- Hinge for two sheet-metal jaws of a laboratory clamp, which must not come apart in use.
- Datum: mid-length. The outer jaw's ears have their outside faces at ±28.5 mm, the inner jaw's at ±25.5 mm. All four ears are 2.5 mm thick with 6.8 mm holes.
- Between them a loose tube, 7 mm bore and 41 mm long, carries a spring. It leans on the pin at its two ends with up to 250 N, in opposite directions.
- The jaws pull against each other with up to 450 N, shared by both ends.
- Swings 26° in all, by hand; no lubrication.
- Goes in from one side after the jaws are lined up under spring load.
- Detergent, steam at 121 °C.
- 6,000 a year.

Washing and steam call for stainless steel, and 303 turns freely. Bright bar of 6.5 mm is used at size, so only the ends are worked; it has 0.3 mm of play in the ears.

Strength is not the limit. The tube's end bends the pin with about 250 × 3.75 = 940 N mm, and the ears add 225 × 3 = 675 N mm. Over a section modulus of 27 mm³ that is about 60 MPa.

A riveted head would need forming against the thin ears. Instead each end has a groove, 4 mm in diameter and 0.75 mm wide, for a bought DIN 6799 clip. The grooves start 0.5 mm outside the ears, so the jaws stay free and the thin sections carry no hinge load. Both ends are alike, so the pin goes in either way round. Beyond each groove 2 mm remains, with a 1 mm chamfer to find the holes, which makes the pin 63.5 mm long.

CAD program (build123d, mm):

```python
"""Hinge pin."""

from build123d import *

PIN_D = 6.5
EAR_PLAY = 0.5
CLAMP_HALF = 28.5
GROOVE_D = 4
GROOVE_W = 0.75
PIN_END = 2
PIN_CHAMFER = 1
GROOVE_Y = CLAMP_HALF + EAR_PLAY + GROOVE_W / 2
PIN_HALF = GROOVE_Y + GROOVE_W / 2 + PIN_END

with BuildPart() as pin:
    Cylinder(PIN_D / 2, 2 * PIN_HALF)
    chamfer(pin.edges().filter_by(GeomType.CIRCLE), PIN_CHAMFER)
    with BuildSketch(Plane.XZ):
        with Locations((PIN_D / 2, GROOVE_Y), (PIN_D / 2, -GROOVE_Y)):
            Rectangle(PIN_D - GROOVE_D, GROOVE_W)
    revolve(axis=Axis.Z, mode=Mode.SUBTRACT)

result = pin.part
```
